- 1,200 a year: one on each side of a prosthetic knee, over the end of the knee shaft and a small sensor board.
- Datum: the centre of the ear's outer face, on the knee axis.
- Ear: 34 mm across, with a recess 29 across and 2.7 deep. From 1.3 deep to its floor the recess widens to 29.8.
- A 3 mm hole, 21 ahead of the axis, starts 4 below the face and ends 8.5 below it.
- Over that hole, ahead of the ear, lies the knee's front cover, about 1 below the face. A slot in it, 4 wide, leaves the way to the hole free.
- Under the cap: a board up to 25.6 across, whose screw heads stand 1.9 above the face.
- A 1.8 mm lead leaves the recess downward, 7 ahead of the axis, on both sides of the knee.
- It may stand out by 10 at most. It meets knocks, rain and kneeling, and a workshop must get it off without harm.

A cap that is knocked and has to come off again should give way, so I mould it in TPU. A ring of 28.9 mm enters the recess, and its barb of 29.6 catches 0.3 mm behind the edge. The same softness lets the barb strip out of its groove in the mould, once the core inside the ring has drawn back and left it room to yield.

A round snap could turn. A tapered peg, 7.5 mm long, enters the hole ahead of the axis, and the outline runs forward to a rounded point that covers it.

The room inside is 26.2 mm across and 3 high, which leaves 1.1 over the screw heads. The cap stands out 5 mm, so 1.6 mm of material remains under the shallow dish in the outer face.

The ring is cut through by a 5 mm gap for the lead, above as well as below. The cap is thus symmetrical, and one mould serves left and right.

The model, in CadQuery:

```python
"""Side cap."""

import math
import cadquery as cq

EAR_X = 32
EAR_R = 17
RECESS_D = 29
RECESS_X = 29.3
CATCH_W = 1.4
WAY_W = 3
WAY_Y = -7
CAP = [(0, 16, 6, 24), (2.5, 15.9, 5.9, 23.8), (5, 13.2, 3.5, 23)]  # height, radius, radius of the tip, reach of the tip: a rim, and a bevel round the flat face
CAP_DISH_D, CAP_DISH = 18, 0.4
CAP_ROOM_D, CAP_ROOM_H, CAP_RING_H, CAP_BARB = 26.2, 3, 2.5, 0.35
PEG_Y, PEG_D, PEG_L = -21, 3, 7.5


def round_body(*points):
    """A round piece about z, through (diameter, z)."""
    return cq.Workplane("XZ").polyline([(d / 2, z) for d, z in points]).close().revolve(360, (0, 0), (0, 1))


def drafted(d, length, angle):
    """A boss or pin down from z = 0, d across there, that grows by the angle."""
    end_r = d / 2 + length * math.tan(math.radians(angle))
    return cq.Workplane(obj=cq.Solid.makeCone(d / 2, end_r, length, cq.Vector(0, 0, 0), cq.Vector(0, 0, -1)))


def cap_outline(height, radius, tip_r, reach):
    turn = math.acos((radius - tip_r) / reach)
    back_x, back_y = -radius * math.cos(turn), radius * math.sin(turn)
    tip_x, tip_y = -reach - tip_r * math.cos(turn), tip_r * math.sin(turn)
    return (
        cq.Workplane("XY", origin=(0, 0, height))
        .moveTo(back_x, back_y)
        .threePointArc((radius, 0), (back_x, -back_y))
        .lineTo(tip_x, -tip_y)
        .threePointArc((-reach - tip_r, 0), (tip_x, tip_y))
        .close()
        .val()
    )


ring, barb_z = RECESS_D - 0.1, RECESS_X + CATCH_W - EAR_X - 0.1

cap = cq.Workplane(obj=cq.Solid.makeLoft([cap_outline(*row) for row in CAP], True))
cap = cap.cut(cq.Workplane("XY", origin=(0, 0, CAP[-1][0])).circle(CAP_DISH_D / 2).extrude(-CAP_DISH))
cap = cap.union(round_body((0, 0), (ring, 0), (ring, barb_z), (ring + 2 * CAP_BARB, barb_z), (ring + 2 * CAP_BARB, barb_z - 0.3), (ring - 0.4, -CAP_RING_H), (0, -CAP_RING_H)))

room = round_body((0, -CAP_RING_H), (CAP_ROOM_D + 0.2, -CAP_RING_H), (CAP_ROOM_D, CAP_ROOM_H), (0, CAP_ROOM_H))
cap = cap.cut(room.faces(">Z").edges().chamfer(1))

# a gap for the cable
cap = cap.cut(cq.Workplane("XY").center(WAY_Y, 0).rect(WAY_W + 2, 2 * EAR_R).extrude(-CAP_RING_H))

cap = cap.union(drafted(PEG_D, PEG_L, -1).translate((PEG_Y, 0, 0)))

result = cap
```
